The plate that carries two scrubbing brushes and their motors, and rises and sinks with them. It is wet with detergent all day.

Datum: the midpoint between the brush axes, y forward.
- Brush axes at x ±116; brushes 230 mm across, underneath.
- Each motor: 3.9 kg, a 50 mm spigot, four M5 screws on a 98 mm circle at 45 degrees.
- Two upright cheeks, 4 mm thick, carry the deck. Their outer faces are at x ±29.5, and their feet run from y -82 to 40.
- Water nozzles M8 at x ±56, y 37.
- A splash shroud hangs below on M5 screws at x ±116, y ±90, and stands up to 4.5 mm outside the plate's edge.
- A castor sweeps a circle of 64 mm radius about (0, 155).
- Each brush presses up with 130 N and twists with up to 9 Nm.

Yearly need: 2,000.

Constant detergent rules out painted steel with cut threads, so the plate is stainless steel 304, laser-cut flat, and the cheeks are welded on.

Its outline is two circles of 120 mm radius round the brush axes, 5 mm more than the brushes. They are joined by two different waists. The rear one has a radius of 80 mm, which leaves metal under the cheeks' feet back to y = -82. The front one has a radius of 50 mm and ends at y = 74. The plate's edge stays about 10 mm from the castor's sweep, enough for the shroud's wall.

Load doesn't set the thickness: 130 N on an 86.5 mm lever give only 11 MPa at the cheeks. Threads do. In 6 mm an M5 screw finds seven turns, so motors and shroud need no nuts in the wet. The motor openings are 50.3 mm, a close fit that centres the spigots.

CAD program (FreeCAD, mm):

```python
"""Deck plate."""

import math

import FreeCAD as App
import Part
from FreeCAD import Vector

SIDES = (-1, 1)

BRUSH_X = 116
DECK_T = 6
NOZZLES = [Vector(s * 56, 37, 0) for s in SIDES]


def drill(piece, places, d):
    """The piece with holes right through the deck at the places."""
    return piece.cut([Part.makeCylinder(d / 2, DECK_T + 2, p + Vector(0, 0, -1)) for p in places])


def ring_of(centre, r, count, start=45):
    angles = [math.radians(start + k * 360 / count) for k in range(count)]
    return [centre + Vector(r * math.cos(a), r * math.sin(a), 0) for a in angles]


MOTOR_SCREWS = [p for s in SIDES for p in ring_of(Vector(s * BRUSH_X, 0, 0), 49, 4)]
SHROUD_SCREWS = [Vector(s * BRUSH_X, t * 90, 0) for s in SIDES for t in SIDES]
WAIST_REACH = (200, 170)  # from a brush's axis to the middle of the rear and the front waist's arc; the front one leaves the castor room


def peanut(z, r):
    waists = []
    for way, reach in zip(SIDES, WAIST_REACH):
        centre_y = way * math.sqrt(reach**2 - BRUSH_X**2)
        # the waist's arc touches the round ends on the lines between the centres
        x = BRUSH_X * (1 - r / reach)
        y = centre_y * r / reach
        waists.append((Vector(-x, y, z), Vector(0, centre_y - way * (reach - r), z), Vector(x, y, z)))
    rear, front = waists
    arcs = [
        Part.Arc(*rear),
        Part.Arc(rear[2], Vector(BRUSH_X + r, 0, z), front[2]),
        Part.Arc(front[2], front[1], front[0]),
        Part.Arc(front[0], Vector(-BRUSH_X - r, 0, z), rear[0]),
    ]
    return Part.Face(Part.Wire([arc.toShape() for arc in arcs]))


plate = peanut(0, 120).extrude(Vector(0, 0, DECK_T))
plate = drill(plate, [Vector(s * BRUSH_X, 0, 0) for s in SIDES], 50.3)
plate = drill(plate, NOZZLES, 8)
plate = drill(plate, MOTOR_SCREWS, 5)
plate = drill(plate, SHROUD_SCREWS, 5)

result = plate
Part.show(result)
```
